The last gear of a robot's tilt drive. It is also the journal on which one side of the tool head turns. Distances run outward from the head's side face.

The head has a 44 mm pilot bore, 5 deep, twelve M10 threads on a 68 mm circle, and a 6 mm clocking pin, 40 mm from the axis and midway between two threads, that stands out 9.5. A lip seal for a 90 mm shaft lies from 1 to 8 mm, and a 90 × 125 × 18 angular contact bearing from 8 to 26. The bearing's inner ring must slide on, as no press force may pass through the balls, and the wheel must hold that ring's outer side.

The driving pinion has 19 teeth, module 3, pressure angle 25°, from 27 to 64 mm, 109.5 mm off axis. Another gear sweeps across from 64 mm outward. The oil room's wall has a radius of 87.5 mm.

Torque: 927 N m rated, 1,850 at peak, reversing. Play in the mesh is 0.12 mm, half from each gear. 500 a year.

The centre distance gives 2 × 109.5 / 3 − 19 = 54 teeth. The tip circle of 168 mm leaves 3.5 mm to the oil room's wall. At peak the teeth carry 1,850 / 0.081 = 23 kN, so they are 34 mm wide, hobbed and case-hardened in 16MnCr5.

Gear and journal are one piece; a joint between them would have to carry the full torque again. The journal is ground to 89.98 mm, so the inner ring slides on with 0.02 of play, and a 102 mm shoulder holds it. A 4 mm spigot centres the wheel in the head.

Twelve M10 screws clamp it. At 48 kN each they hold 12 × 48 × 0.12 × 0.034 = 2.35 kN m by friction, above the peak; the pin only clocks the wheel. Their heads must stay under the gear that sweeps past at 64 mm, so they lie in an 88 mm pocket, 30 deep. The teeth end at 62 mm, 2 mm below that gear. The pocket also saves mass at the wrist.

CAD program (CadQuery, mm):

```python
"""Axis 5 wheel. z runs outward along its axis, and the head's side face lies at z = 84."""

import math
import cadquery as cq

SNUG = 0.02
PLAY = 0.04
MESH_PLAY = 0.12
CHAMFER = 0.8


def polar(r, angle):
    return r * math.cos(math.radians(angle)), r * math.sin(math.radians(angle))


class Teeth:
    """Involute spur teeth between two heights; one tooth stands on +x."""

    def __init__(self, module, count, low, high, pressure=20):
        self.module, self.count, self.low, self.high = module, count, low, high
        self.pressure = math.radians(pressure)
        self.tip = module * (count + 2)
        self.root = module * (count - 2.5)
        self.thinning = MESH_PLAY / 2

    def half(self, r):
        """Half the angle that a tooth takes up at radius r."""
        pitch = self.module * self.count / 2
        base = pitch * math.cos(self.pressure)
        involute = lambda a: math.tan(a) - a
        thickness = math.pi * self.module / 2 - self.thinning
        return math.degrees(thickness / 2 / pitch + involute(self.pressure) - involute(math.acos(base / r)))

    def rim(self):
        root, top = self.root / 2, self.tip / 2
        radii = [root + (top - root) * t for t in (0, 0.08, 0.25, 0.5, 0.75, 1)]
        outline = cq.Workplane("XY", origin=(0, 0, self.low)).circle((self.root - 1) / 2)
        for k in range(self.count):
            a, b = 360 * k / self.count, 360 * (k + 1) / self.count
            outline = (
                outline.spline([polar(r, a - self.half(r)) for r in radii])
                .lineTo(*polar(top, a + self.half(top)))
                .spline([polar(r, a + self.half(r)) for r in radii[::-1]])
                .lineTo(*polar(root, b - self.half(root)))
            )
        return outline.wire().extrude(self.high - self.low)


WHEEL_PIN = polar(40, 15)
WHEEL_PIN_D, WHEEL_PIN_DEPTH = 6, 10.5
TILT_SIDE = 84
WHEEL_5 = Teeth(3, 54, 112, 146, 25)
TILT_BEARING_BORE, TILT_BEARING_WIDTH = 90, 18
TILT_BEARING_AT = 92
TILT_JOURNAL = TILT_BEARING_BORE - SNUG  # g5: it slides into the inner ring, so no press force goes through the balls
TILT_SCREW_SEAT, TILT_PILOT = 116, 44
TILT_SCREW_RING, TILT_SCREW_COUNT, TILT_SCREW_CLEAR = 68, 12, 11
TILT_SHOULDER = TILT_BEARING_AT + TILT_BEARING_WIDTH

start = TILT_SIDE - 4
pilot = (TILT_PILOT - PLAY) / 2
journal = TILT_JOURNAL / 2
shoulder = 102 / 2
blank = (WHEEL_5.root - 0.4) / 2
bore = 88 / 2

# the diameter that takes teeth keeps its edges
body = (
    cq.Workplane("XZ")
    .polyline([
        (0, start),
        (pilot - CHAMFER, start),
        (pilot, start + CHAMFER),
        (pilot, TILT_SIDE),
        (journal - CHAMFER, TILT_SIDE),
        (journal, TILT_SIDE + CHAMFER),
        (journal, TILT_SHOULDER),
        (shoulder - CHAMFER, TILT_SHOULDER),
        (shoulder, TILT_SHOULDER + CHAMFER),
        (shoulder, WHEEL_5.low),
        (blank, WHEEL_5.low),
        (blank, WHEEL_5.high),
        (bore + CHAMFER, WHEEL_5.high),
        (bore, WHEEL_5.high - CHAMFER),
        (bore, TILT_SCREW_SEAT),
        (0, TILT_SCREW_SEAT),
    ])
    .close()
    .revolve(360, (0, 0, 0), (0, 1, 0))
)

# Screw holes
side = cq.Workplane("XY", origin=(0, 0, TILT_SIDE))
body = body.cut(
    side.polarArray(TILT_SCREW_RING / 2, 0, 360, TILT_SCREW_COUNT)
    .circle(TILT_SCREW_CLEAR / 2)
    .extrude(TILT_SCREW_SEAT - TILT_SIDE + 1)
)

# Clocking pin hole
body = body.cut(
    cq.Workplane("XY", origin=(0, 0, TILT_SIDE))
    .pushPoints([WHEEL_PIN])
    .circle(WHEEL_PIN_D / 2)
    .extrude(WHEEL_PIN_DEPTH)
)

result = body.union(WHEEL_5.rim())
```
